Four of these posts (600 a year) carry the serving tray's shelf on a waiter robot's two arms. Each stands upright on a horizontal mild steel tube, 22 mm across with a 2 mm wall, and has to stay on it for good. The shelf must lie 38 mm above the tube's centre line, just clear of a plastic hand, a 74 mm ball centred on the tube; an M6 screw holds the shelf down and enters the post by up to 11 mm. When a guest leans on the tray, one post of a pair is pressed down with about 310 N while the other is pulled up with 190 N.

Staying on a mild steel tube for good means welding, so the post is mild steel as well. It is turned from 14 mm bright bar whose outside is left as it comes: tapped, parted off, then turned round for its spigot.

The tube's top is 11 mm above its centre line, so a body 27 mm high brings the shelf to 38. That is 1 mm above the hand, and the shelf bears on steel and never on the plastic. A spigot 8 mm across and 4 long drops into a hole in the tube and keeps the post in place for welding. The flat seat leaves a gap of 2.5 mm at the tube's flanks, which the weld fills.

The M6 thread is 16 mm deep, 5 more than the longest screw needs, and the drill stops over 6 mm short of the seat. The 190 N pull is slight for an M6 screw and a weld round 14 mm.

The part in CadQuery (millimetres):

```python
"""Tray post."""

import math
import cadquery as cq

ELBOW_Z = 843
PITCH = {3: 0.5, 4: 0.7, 5: 0.8, 6: 1, 8: 1.25, 12: 1.75}
LEAD_IN = 0.5
CORE_D = 22
POST_D = 14
POST_TOP = 881
POST_SPIGOT = 8
POST_SPIGOT_L = 4
POST_TAP = 16


def tap_hole(body, places, d, depth):
    """Blind tapped holes: the thread at its major diameter, then the tap drill's run-on and point."""
    core = d - PITCH[d]
    end = depth + 3 * PITCH[d]
    hole = spun([(0, 0), (d / 2, 0), (d / 2, -depth), (core / 2, -depth), (core / 2, -end), (0, -end - point(core))])
    for place in places:
        body = body.cut(hole.translate(place))
    return body


def point(d):
    """The length of a 118 degree drill's point."""
    return d / 2 / math.tan(math.radians(59))


def spun(outline):
    """A (radius, length) outline, revolved."""
    return cq.Workplane("XZ").polyline(outline).close().revolve(360, (0, 0), (0, 1))


def post_outline():
    """Diameter and height, from the spigot to the top; z = 0 is the seat on the tube, 11 above its centre line."""
    high = POST_TOP - ELBOW_Z - CORE_D / 2
    return [(POST_SPIGOT - 2 * LEAD_IN, -POST_SPIGOT_L), (POST_SPIGOT, LEAD_IN - POST_SPIGOT_L), (POST_SPIGOT, 0), (POST_D, 0), (POST_D, high - LEAD_IN), (POST_D - 2 * LEAD_IN, high)]


outline = post_outline()
blank = spun([(0, outline[0][1]), *((d / 2, z) for d, z in outline), (0, outline[-1][1])])
post = tap_hole(blank, [(0, 0, outline[-1][1])], 6, POST_TAP)

result = post
```
